At each corner of a toy quadcopter one piece must join arm, motor and rotor shaft; take as datum the shaft's axis, 8.5 mm below the arm's axis, with x outward. A 3 mm square carbon tube ends at x -23, a 7 x 20 mm motor stands shaft down at x -11.25 with its face at height 0, a pinion 4.1 mm across on its shaft down to -5 and its leads going from its top into the tube, and the 2 mm rotor shaft runs in two 4 mm bushes whose 5 mm flanges lie at heights 19 to 19.5 and -1.7 to -1.2, above a gear 19.6 mm across at -4.2 to -2.4 that needs a guard. A cover is screwed on from below at x -24, the floor lies 50.5 mm under the datum and must stay 20 mm clear, lift is 0.33 N, landings load the pod with 9.5 N, and 400,000 are made yearly.

Gear mesh depends on the distance between motor and shaft, so one ABS moulding carries both. The motor presses into a sleeve on four crush ribs. The shaft's tower holds a bush at each end, 18.2 mm between centres, and is cut away between them to four 1.2 mm ribs to save mass. A collar ties the tops of sleeve and tower together.

Below the deck a ring with 1.1 mm walls surrounds the gear in plan, with about 1.7 mm to spare. Three slender legs run down from it to a foot 23.2 mm under the datum, which leaves 27 mm to the floor. Toward the arm the sweep of the legs levels out into the ring's lower edge, which stays at -5.2 or lower all the way round behind the motor, past the pinion's end at -5. A sweep that ran on up to the deck would climb above the gear's underside at -4.2 inboard of about x -7, to about -1.4 behind the motor, and leave the teeth open from the side where they mesh with the pinion. The arm's socket is 9 mm deep, for glue, and runs into a spine down the back of the sleeve. A window in one side lets the leads run straight into the tube. The mould parts on the plane of symmetry, and slides form the bores, the cage and the socket.

The model, in FreeCAD:

```python
"""Motor holder."""

import math
import FreeCAD as App
import Part
from FreeCAD import Vector

WALL = 1.1  # mouldings
DRAFT = 0.7
SLIP, GRIP, LEAD_IN = 0.05, 0.1, 0.3  # a push fit's seat is SLIP over size, and its crush ribs are GRIP under
CRUSH_RIB_D, CRUSH_RIB_L = 0.6, 3  # short, so that a hand pushes the fit home
SMALL_LENGTH = 5
SMALL_PILOT = 0.95
BOSS_D = 3.4
SEAT_R = 0.25
BOOM_Z = 59
DECK_Z = 50.5  # top of the gear ring: z = 0 of all pod pieces, whose x points outward
MODULE = 0.3
PINION_TEETH, GEAR_TEETH = 11, 64
MOTOR_X = -MODULE * (PINION_TEETH + GEAR_TEETH) / 2
CORELESS_MOTOR_D = 7  # can diameter
BUSH_D = 4
BUSH_L = 3
BUSH_FLANGE_D = 5
BUSH_FLANGE = 0.5
DECK, SPOKE, SPOKE_H, SPOKE_ROOT, SPOKE_RISE = 1.2, 1.5, 1.8, 2.8, 1.4
CAGE_R, CAGE_H, RING_H, CAGE_POST = 12.6, 23.2, 4.5, 3
FOOT_R, FOOT_X, FOOT_H, FOOT_HEEL = 12.6, 1.9, 1.6, 2
CAGE_SWEEP = [(4.6, -CAGE_H), (2.2, -15.5), (-0.6, -9.2), (-4.5, -6.4), (-10, -5.4), (-17, -5.2)]  # inboard edge of the legs, which levels out below the pinion's end to guard the mesh
CAGE_WINDOW, CAGE_WINDOW_R = [(2.6, -RING_H), (7.6, -21), (17, -21), (17, -RING_H)], 2
SLEEVE_R, PINION_WAY = 4.6, 4.5
TOWER_R, TOWER_H, TOWER_RIB, TOWER_CORE, COLLAR_R = 3.3, 19.5, 1.2, 2.7, 3.6
TOWER_WINDOW_Z = (2.4, 16.3)
COLLAR_SIDE = [(-17, 13.2), (-7.2, 13.6), (-3.8, 16.3), (5, 16.3), (5, TOWER_H), (-3.8, TOWER_H), (-9, 16.3), (-17, 15.8)]
MOTOR_WINDOW, MOTOR_POST = [(-13.8, 1.5), (-5, 1.5), (-5, 14), (-13.8, 13.6)], 2.2
GUSSET = [(2.5, 8), (4.8, 3), (10.5, -0.3)]
BOOM = 3
BOOM_BORE = 2
BOOM_SLIP = 0.15  # takes a tube of up to 3.1
BOOM_UP = BOOM_Z - DECK_Z
BOOM_END, SOCKET_END = -23, -32
SOCKET = BOOM + 2 * WALL
ARM_KNEE, ARM_TOP = (-29.5, -25.5), 13.8
SPINE_XS = (-17, -18.5)  # the arm runs down the back of the sleeve
WIRE_WAY = [(BOOM_END - 0.1, 7.6), (-20.5, 7.6), (-17.3, 9.6), (-17.3, 12), (-21, 12), (BOOM_END - 0.1, 10.2)]  # a window on one side, from which the leads run straight into the boom
STUB_X = -24
UP = Vector(0, 0, 1)
DOWN = Vector(0, 0, -1)


def lean(length, angle=DRAFT):
    return abs(length) * math.tan(math.radians(angle))


def peg(d, start, way, length, draft=DRAFT):
    """A round boss or core pin, d across at its start and narrowing along its way."""
    if draft:
        return Part.makeCone(d / 2, d / 2 - lean(length, draft), length, Vector(start), way)
    return Part.makeCylinder(d / 2, length, Vector(start), way)


def bore(d, mouth, way, depth, chamfer=LEAD_IN):
    """A plain seat with a lead-in at its mouth."""
    return peg(d, mouth, way, depth, 0).fuse(peg(d + 2 * chamfer, mouth, way, chamfer, 45))


def crush_rib(x, y, depth):
    """A rib at the floor of a seat along +z, with a ramp toward the mouth."""
    start = max(depth - CRUSH_RIB_L, 2 * LEAD_IN)
    return peg(CRUSH_RIB_D, (x, y, start), UP, depth + 1 - start, 0).fuse(peg(CRUSH_RIB_D, (x, y, start), DOWN, LEAD_IN, 25))


def placed(seat, mouth, way):
    """A seat along +z, moved to its mouth and turned to its way."""
    return seat.transformed(App.Placement(Vector(mouth), App.Rotation(UP, way)).toMatrix())


def ribbed(d, mouth, way, depth):
    """A round seat that grips on four crush ribs."""
    ribs = [crush_rib((d - GRIP + CRUSH_RIB_D) / 2, 0, depth).rotated(Vector(0, 0, 0), UP, 90 * k) for k in range(4)]
    return placed(bore(d + SLIP, (0, 0, 0), UP, depth).cut(ribs), mouth, way)


def box_seat(width, height, depth, radius=0):
    """A four-sided seat along +z, with a lead-in at its mouth."""
    mouth, throat = (outline([(a * (width / 2 + more), b * (height / 2 + more), LEAD_IN - more) for a, b in ((1, 1), (-1, 1), (-1, -1), (1, -1))], radius and radius + more) for more in (LEAD_IN, 0))
    return Part.makeLoft([mouth.OuterWire, throat.OuterWire], True, True).fuse(throat.extrude(Vector(0, 0, depth - LEAD_IN)))


def ribbed_box(width, height, mouth, way, depth, slip=SLIP, radius=0):
    """A four-sided seat that grips on two crush ribs a side."""
    x, y, sunk = (width + slip) / 2, (height + slip) / 2, (CRUSH_RIB_D - GRIP - slip) / 2
    ribs = [crush_rib(*at, depth) for a in (1, -1) for b in (1, -1) for at in ((a * (x + sunk), b * y / 2), (a * x / 2, b * (y + sunk)))]
    return placed(box_seat(2 * x, 2 * y, depth, radius).cut(ribs), mouth, way)


def pad(xs, ys, root, tip, draft=DRAFT):
    """An upright rib or window, of the given size at its root and narrowing to its tip."""
    return drawn([(xs[0], ys[0], root), (xs[1], ys[0], root), (xs[1], ys[1], root), (xs[0], ys[1], root)], (0, 0, tip - root), draft)


def outline(points, radius=0):
    """A flat polygon through points in space, with its corners rounded."""
    points = [Vector(p) for p in points]
    if not radius:
        return Part.Face(Part.makePolygon(points + points[:1]))
    arcs = []
    for before, p, after in zip(points[-1:] + points[:-1], points, points[1:] + points[:1]):
        a, b = (before - p).normalize(), (after - p).normalize()
        half = a.getAngle(b) / 2
        reach = radius / math.tan(half)
        middle = (a + b).normalize() * (radius / math.sin(half) - radius)
        arcs.append((p + a * reach, p + middle, p + b * reach))
    edges = []
    for arc, after in zip(arcs, arcs[1:] + arcs[:1]):
        edges += [Part.Arc(*arc).toShape(), Part.makeLine(arc[2], after[0])]
    return Part.Face(Part.Wire(edges))


def faceted(*rings):
    """A solid with flat sides through rings of corners."""
    sides = [outline([a[k - 1], a[k], b[k], b[k - 1]]) for a, b in zip(rings, rings[1:]) for k in range(len(a))]
    solid = Part.makeSolid(Part.makeShell([outline(rings[0]), *sides, outline(rings[-1])]))
    if solid.Volume < 0:
        solid.reverse()
    return solid


def drawn(points, way, draft=DRAFT, radius=0):
    """A polygon extruded along a vector, narrowing by the draft; its corners stay sharp unless a radius is given."""
    way = Vector(way)
    ring = [Vector(p) for p in points]
    normal = sum((a.cross(b) for a, b in zip(ring, ring[1:] + ring[:1])), Vector(0, 0, 0)).normalize()
    inward = [normal.cross(b - a).normalize() for a, b in zip(ring[-1:] + ring, ring + ring[:1])]
    inset = lean(way.Length, draft)
    end = [p + way + (a + b) * (inset / (1 + a.dot(b))) for p, a, b in zip(ring, inward, inward[1:])]
    if radius:
        return Part.makeLoft([outline(ring, radius).OuterWire, outline(end, radius - inset).OuterWire], True, True)
    return faceted(ring, end)


def side_windows(points, outer, inner, radius=0):
    """The cutters of a pair of windows that open toward +y and -y."""
    return [drawn(side_view(points, side * outer), (0, side * (inner - outer), 0), DRAFT, radius) for side in (1, -1)]


def two_ways(points, reach):
    """A side view on y = 0, extruded to both sides with draft."""
    return drawn(points, (0, reach, 0)).fuse(drawn(points, (0, -reach, 0)))


def side_view(points, y=0):
    return [(x, y, z) for x, z in points]


def teardrop(big, small, z):
    """The plan of a circle round the rotor shaft, drawn out to a smaller one round the motor."""
    turn = math.acos((big - small) / MOTOR_X)
    at = lambda x, r, a: Vector(x + r * math.cos(a), r * math.sin(a), z)
    a, b, c, d = at(0, big, -turn), at(0, big, turn), at(MOTOR_X, small, turn), at(MOTOR_X, small, -turn)
    return Part.Face(Part.Wire([Part.Arc(a, at(0, big, 0), b).toShape(), Part.makeLine(b, c), Part.Arc(c, at(MOTOR_X, small, math.pi), d).toShape(), Part.makeLine(d, a)]))


def cage_body(inset=0):
    ends = (-CAGE_H - 1, lean(CAGE_H + 1) - inset), (1, -lean(1) - inset)
    return Part.makeLoft([teardrop(CAGE_R + flare, SLEEVE_R + 0.3 + flare, z).OuterWire for z, flare in ends], True, True)


def cage_side():
    reach = 2 * CAGE_R
    sweep = [Vector(x, -reach, z) for x, z in CAGE_SWEEP]
    curve = Part.BSplineCurve()
    curve.interpolate(sweep)
    rest = Part.makePolygon([sweep[-1], Vector(sweep[-1].x, -reach, 0), Vector(reach, -reach, 0), Vector(reach, -reach, -CAGE_H), sweep[0]])
    side = Part.Face(Part.Wire([curve.toShape()] + rest.Edges)).extrude(Vector(0, 2 * reach, 0))
    heel = Vector(CAGE_SWEEP[0][0], 0, -CAGE_H)
    return side.makeFillet(FOOT_HEEL, [e for e in side.Edges if e.CenterOfMass.distanceToPoint(heel) < 0.001])


def motor_bore():
    throat = COLLAR_SIDE[-1][1] - 0.8
    return ribbed(CORELESS_MOTOR_D, (MOTOR_X, 0, TOWER_H), DOWN, TOWER_H).fuse(peg(CORELESS_MOTOR_D + SLIP, (MOTOR_X, 0, throat), UP, TOWER_H - throat, -8))


def boom_seat(mouth, depth):
    """The square socket for a boom that comes in along x. Its ribs only centre the boom: glue holds it."""
    return ribbed_box(BOOM, BOOM, (mouth, 0, BOOM_UP), Vector(math.copysign(1, depth), 0, 0), abs(depth), BOOM_SLIP, SEAT_R)


def wire_way():
    return drawn(side_view(WIRE_WAY, -SOCKET / 2 - 0.1), (0, SOCKET / 2 + 0.1 + BOOM_BORE / 2, 0))


def side_spoke(side):
    """It takes a knock on the cage into the foot of the tower, and so grows toward it."""
    ends = (BUSH_FLANGE_D / 2 + 0.2, SPOKE_ROOT, SPOKE_RISE), (CAGE_R - WALL / 2, SPOKE, -0.25)
    return faceted(*([(-w / 2, side * y, -SPOKE_H), (w / 2, side * y, -SPOKE_H), (w / 2, side * y, top), (-w / 2, side * y, top)] for y, w, top in ends))


def above_deck():
    """All that lies over the deck, which falls to both sides by the draft."""
    reach = 2 * CAGE_R
    return outline([(-reach, y, z) for y, z in ((0, 0), (reach, -lean(reach)), (reach, 5), (-reach, 5), (-reach, -lean(reach)))]).extrude(Vector(2 * reach, 0, 0))


def holder_top_pins():
    """The motor's seat, the upper bush's seat and the shaft's way."""
    flange_z, core = TOWER_H - BUSH_FLANGE, TOWER_CORE / 2
    return [motor_bore(), peg(BUSH_FLANGE_D + 0.3, (0, 0, TOWER_H), DOWN, BUSH_FLANGE, 0), ribbed(BUSH_D, (0, 0, flange_z), DOWN, flange_z - TOWER_WINDOW_Z[1] + 0.2),
            pad((-core, core), (-core, core), TOWER_WINDOW_Z[1], 0, 0.55)]


def holder_bottom_pins():
    """The pinion's way, the lower bush's seat and the pilot hole for the cover's screw."""
    return [peg(PINION_WAY, (MOTOR_X, 0, -DECK - 1), UP, DECK + 1, 0), ribbed(BUSH_D, (0, 0, -DECK), UP, BUSH_L - BUSH_FLANGE + 0.1),
            peg(SMALL_PILOT, (STUB_X, 0, 0), UP, SMALL_LENGTH, 0)]


# gear guard, legs and foot
foot = Part.makeCylinder(FOOT_R, FOOT_H, Vector(FOOT_X, 0, -CAGE_H), UP, 180)
foot = foot.makeFillet(FOOT_H * 0.4, [e for e in foot.Edges if isinstance(e.Curve, Part.Circle)])
foot = foot.rotated(Vector(FOOT_X, 0, 0), UP, -90)
holder = cage_body().fuse(foot).cut(cage_body(WALL))
deck = teardrop(TOWER_R - 0.1, SLEEVE_R - 0.2, -DECK).extrude(Vector(0, 0, DECK + 0.5))
spoke = Part.makeBox(CAGE_R - WALL / 2, SPOKE, SPOKE_H + 0.5, Vector(0, -SPOKE / 2, -SPOKE_H))
spoke = spoke.cut(peg(BUSH_FLANGE_D + 0.4, (0, 0, -SPOKE_H), UP, SPOKE_H + 0.5, 0))
holder = holder.fuse([deck, spoke]).common(cage_side()).cut(above_deck())
for window in side_windows(CAGE_WINDOW, CAGE_R + 1, CAGE_POST / 2, CAGE_WINDOW_R):
    at_post = min(window.Faces, key=lambda face: abs(face.CenterOfMass.y))
    holder = holder.cut(window.makeFillet(CAGE_WINDOW_R - 0.5, at_post.Edges))
holder = holder.fuse([side_spoke(side) for side in (1, -1)])

# motor sleeve, shaft tower and the collar that ties them
sleeve = peg(2 * SLEEVE_R, (MOTOR_X, 0, -DECK / 2), UP, COLLAR_SIDE[1][1] + 2.5, 0)
tower = sleeve.fuse(peg(2 * TOWER_R, (0, 0, -DECK / 2), UP, TOWER_WINDOW_Z[1] + 1.5, 0))
for way in (1, -1):
    xs = way * TOWER_RIB / 2, way * (TOWER_R + 0.5)
    tower = tower.cut(side_windows([(xs[0], TOWER_WINDOW_Z[0]), (xs[1], TOWER_WINDOW_Z[0]), (xs[1], TOWER_WINDOW_Z[1] + 2), (xs[0], TOWER_WINDOW_Z[1] + 2)], TOWER_R + 0.1, TOWER_RIB / 2))
tower = tower.cut(side_windows(MOTOR_WINDOW, SLEEVE_R + 0.1, MOTOR_POST / 2, 0.6))
collar = teardrop(COLLAR_R, SLEEVE_R + 0.1, 0).extrude(Vector(0, 0, TOWER_H + 1))
tower = tower.fuse(collar.common(two_ways(side_view(COLLAR_SIDE), SLEEVE_R + 1)))
holder = holder.fuse(tower)
top, middle, end = (Vector(x, -SPOKE / 2, z) for x, z in GUSSET)
corner = Vector(top.x, top.y, end.z)
gusset = Part.Face(Part.Wire([Part.Arc(top, middle, end).toShape(), Part.makeLine(end, corner), Part.makeLine(corner, top)]))
holder = holder.fuse(gusset.extrude(Vector(0, SPOKE, 0)))

# boom socket on its web, with the boss for the cover's screw
root = MOTOR_X - SLEEVE_R + 0.9
low, high, floor = BOOM_UP - SOCKET / 2 - BOOM_SLIP, BOOM_UP + SOCKET / 2 + BOOM_SLIP, WALL
holder = holder.fuse(two_ways(side_view([(SOCKET_END, low), (SPINE_XS[1], low), (SPINE_XS[0], floor + 0.1), (root, floor + 0.1), (root, ARM_TOP), (ARM_KNEE[1], ARM_TOP), (ARM_KNEE[0], high), (SOCKET_END, high)]), SOCKET / 2))
holder = holder.fuse(two_ways(side_view([(STUB_X, floor), (root, floor), (root, low + 0.5), (STUB_X, low + 0.5)]), WALL / 2))
holder = holder.fuse(peg(BOSS_D, (STUB_X, 0, floor), UP, low - floor + 0.3, 0))
holder = holder.cut(wire_way())
holder = holder.cut(boom_seat(SOCKET_END, BOOM_END - SOCKET_END))
holder = holder.cut(holder_top_pins() + holder_bottom_pins())

result = holder.removeSplitter()
Part.show(result)
```
